The white front of an upright cleaning robot covers its electronics and carries its forward sensors. Datum: x forward, y left, z up from the floor.

- Visible surface, shared with the neighbouring covers: front at x 296 and half width 258 at z 220; 295 and 251 at z 500; 277 and 232 at z 750. Over the last 55 mm below the hood's joint it tucks in, by 6 mm at the joint.
- Lower edge at z 223. Side joints run through x 114 at z 220, 103 at z 450 and 67 at z 640. The hood's joint runs through z 629 at x 283 and z 725 at x 150. Joints are 1 mm wide.
- Four steel straps offer 4.5 mm holes at y ±184: two at x 256, z 300, two at x 231, z 560. No screw may show.
- Sensor eyes in 17 mm holes, square to the surface: a pair 22 mm apart on each flank at x 192, z 480; one each at y ±130, z 488.
- A flat badge of 82 mm at z 497.
- Hand pressure 100 N; splashes. 1,500 a year.

A large double-curved cover with hidden fixings suits injection moulding in ABS, with a 3 mm wall that thins to 2.65 mm low on the flanks. The tool opens along x, so the flanks, which narrow toward the front, release by themselves.

Four bosses, 8.4 mm across, run back from the wall to the straps. They lie along the pull and have 3.3 mm pilot holes for 4.2 mm thread-forming screws, driven from behind. No screw shows in front, but a plain boss would leave a sink mark there: even with a slight taper, 0.5° outside and 0.25° in the hole, it is 2.9 mm thick round its hole at the root, where 60% of the cover's wall, 1.8 mm, is the usual limit. So each boss has a groove round its root, 2 mm wide and 1 mm deep in the back of the wall, and its pilot hole runs 1.2 mm into the wall. At the upper bosses, where the wall slants most, the plastic is then about 3.4 mm thick at the thickest spot, the same as behind a 1.8 mm rib; a plain root would make it 4.1 mm.

The eyes must look square to the skin. On the flanks that lies across the pull and would need slides. I drill all six 17 mm holes in a jig after moulding instead, which also places them accurately to each other.

The badge needs a flat seat on a curved wall, so a disc of 82 mm stands 1.2 mm proud there. Plastic enters the mould at its middle. The sprue is drilled out to 12 mm, and the badge hides the hole.

The part in CadQuery (millimetres):

```python
"""Front shell."""

import math
from functools import cache
import cadquery as cq

SIDES = (1, -1)  # left, right
UP = (0, 0, 1)
AHEAD = (1, 0, 0)
FAR, SKY = 400, 1100  # beyond the robot, sideways and upward
WALL, GAP, DRAFT = 3, 1, 0.7
WAIST_X, REAR_FULL, BOW = -40, 6, 0.08  # the widest station; how square the rear corners are; how much the flanks bow
BODY_ROWS = [(220, -308, 296, 258, 7), (500, -296, 295, 251, 4.5), (750, -271, 277, 232, 3.4), (980, -235, 241, 198, 3)]  # z, rear, front, half width, fullness of the front
BODY_RINGS = [(210, 0, 0), (310, 0.15, 0), (410, 0.35, 0), (510, 0.55, 0), (600, 0.75, 0), (680, 0.92, 0), (745, 1, 0), (803, 1, 6), (865, 0.8, 8), (940, 0.45, 8), (1030, 0, 8)]  # level, share of the hood seam's slant, tuck of the shoulder
BODY_EDGE = 223
HOOD_SEAM = [(-240, 899), (-40, 817), (150, 725), (283, 629)]
SIDE_SEAM = [(220, 114), (450, 103), (640, 67), (800, 5)]  # z, x
BOSS_D, PILOT_D = 8.4, 3.3  # for 4.2 thread-forming screws
BOSS_DRAFT, PILOT_DRAFT = 0.5, 0.25  # slight, to keep the bosses thin at their roots
GROOVE_D, GROOVE_DEPTH, PILOT_DEPTH = 13.5, 1, 1.2  # depths into the back of the wall, against sink marks
STRAP_FEET = [(256, 300), (231, 560)]  # x, z of the front shell's bosses
STRAP_BOSS_Y = 184
SONAR = (192, 480)
SONAR_PITCH = 22
POD_Y = 130
POD_Z = 488
BADGE_Z = 497
BADGE_D = 82
EYE_HOLE = 17
BADGE_HOLE = 12


def through(rows, u):
    """The values at u of the smooth curves through the rows' columns."""
    weights = [math.prod((u - b[0]) / (a[0] - b[0]) for b in rows if b is not a) for a in rows]
    return [sum(w * row[k] for w, row in zip(weights, rows)) for k in range(1, len(rows[0]))]


def slope(length, angle=DRAFT):
    return length * math.tan(math.radians(angle))


def plan(turn, rear, front, half, full, inset):
    """A point of the plan outline: a rectangle with bowed sides and soft corners."""
    c, s = math.cos(turn), math.sin(turn)
    end, full = (front, full) if c > 0 else (rear, REAR_FULL)
    reach = (1 - BOW) * (abs(c) ** full + abs(s) ** full) ** (-1 / full) + BOW
    return WAIST_X + (abs(end - WAIST_X) * reach - inset) * c, (half * reach - inset) * s


def ring(point, angles=range(-180, 180, 9)):
    """A closed curve through point(turn) at the angles round the robot."""
    points = [cq.Vector(*point(math.radians(angle))) for angle in angles]
    edge = cq.Edge.makeSpline(points, periodic=True, parameters=[*angles, angles[0] + 360])
    return cq.Wire.assembleEdges([edge])


@cache
def body(inset=0):
    """The tapered body, or what lies inset under its skin."""

    def point(turn, level, slant, tuck):
        z = level
        for _ in range(4):
            x, y = plan(turn, *through(BODY_ROWS, z), inset + tuck)
            z = level + slant * (through(HOOD_SEAM, x)[0] - through(HOOD_SEAM, 0)[0])
        return x, y, z

    return cq.Solid.makeLoft([ring(lambda turn: point(turn, *row)) for row in BODY_RINGS])


def on_skin(origin, way):
    """The plane that touches the body where a line from inside leaves it."""
    start, along = cq.Vector(*origin), cq.Vector(*way)
    inside = cq.Edge.makeLine(start, start + along * FAR).intersect(body())
    hit = max((v.Center() for v in inside.Vertices()), key=lambda p: p.dot(along))
    face = body().facesIntersectedByLine(origin, way, direction="AlongAxis")[-1]
    normal = face.normalAt(hit)
    return cq.Plane(hit, cq.Vector(*UP).cross(normal), normal)


def side_zone(curve, *corners):
    """All that lies, seen from the side, between a curve and some corners."""
    return (
        cq.Workplane("XZ", origin=(0, FAR, 0))
        .moveTo(*curve[0])
        .spline(curve[1:], includeCurrent=True)
        .polyline(corners, includeCurrent=True)
        .close()
        .extrude(2 * FAR)
    )


def above_hood_seam(shift):
    return side_zone([(x, through(HOOD_SEAM, x)[0] + shift) for x in range(-330, 331, 110)], (FAR, SKY), (-FAR, SKY))


def ahead_of_side_seam(shift):
    return side_zone([(through(SIDE_SEAM, z)[0] + shift, z) for z in range(200, 901, 140)], (FAR, 900), (FAR, 200))


def taper(seat, d, length, angle=DRAFT):
    """A drafted pin that points ahead from its seat and widens from d."""
    return cq.Solid.makeCone(d / 2, d / 2 + slope(length, angle), length, cq.Vector(*seat), cq.Vector(*AHEAD))


def pins_to_skin(seats, d, skin, angle=DRAFT):
    """Bosses from their seats out to the middle of the wall."""
    pins = cq.Compound.makeCompound([taper(seat, d, 70, angle) for seat in seats])
    return cq.Workplane(obj=pins).intersect(cq.Workplane(obj=skin))


def drill(seat, d, points=((0, 0),)):
    """Cutters through the wall at points of a seat."""
    return cq.Workplane(seat).workplane(offset=-2 * WALL).pushPoints(points).circle(d / 2).extrude(4 * WALL)


SHELL_SEATS = [(x, side * STRAP_BOSS_Y, z) for x, z in STRAP_FEET for side in SIDES]
SONAR_SEATS = [on_skin((SONAR[0], 0, SONAR[1]), (0, side, 0)) for side in SIDES]
POD_SEATS = [on_skin((0, side * POD_Y, POD_Z), AHEAD) for side in SIDES]
BADGE_SEAT = cq.Workplane(on_skin((0, 0, BADGE_Z), AHEAD)).workplane(offset=1.2).plane
EYES = [(0, side * SONAR_PITCH / 2) for side in SIDES]


def white_shell(form):
    return (
        cq.Workplane(obj=form(0))
        .cut(cq.Workplane("XY").box(2 * FAR, 2 * FAR, BODY_EDGE, centered=(True, True, False)))
        .cut(above_hood_seam(-GAP / 2))
        .cut(cq.Workplane(obj=form(WALL)))
    )


def front_moulding():
    return (
        white_shell(body)
        .intersect(ahead_of_side_seam(GAP / 2))
        .cut(pins_to_skin(SHELL_SEATS, GROOVE_D, body(WALL - GROOVE_DEPTH), -DRAFT))  # the bosses leave a groove of this round their roots
        .union(pins_to_skin(SHELL_SEATS, BOSS_D, body(WALL / 2), BOSS_DRAFT))
        .cut(pins_to_skin(SHELL_SEATS, PILOT_D, body(WALL - PILOT_DEPTH), -PILOT_DRAFT))
        # a flat seat for the badge
        .union(cq.Workplane(BADGE_SEAT).circle(BADGE_D / 2).extrude(-WALL))
        .cut(cq.Workplane(BADGE_SEAT).workplane(offset=-WALL).circle(BADGE_D / 2 - WALL).extrude(-WALL))
    )


shell = front_moulding()
for seat in SONAR_SEATS:
    shell = shell.cut(drill(seat, EYE_HOLE, EYES))
for seat in POD_SEATS:
    shell = shell.cut(drill(seat, EYE_HOLE))
shell = shell.cut(drill(BADGE_SEAT, BADGE_HOLE))  # the sprue is drilled out under the badge

result = shell
```
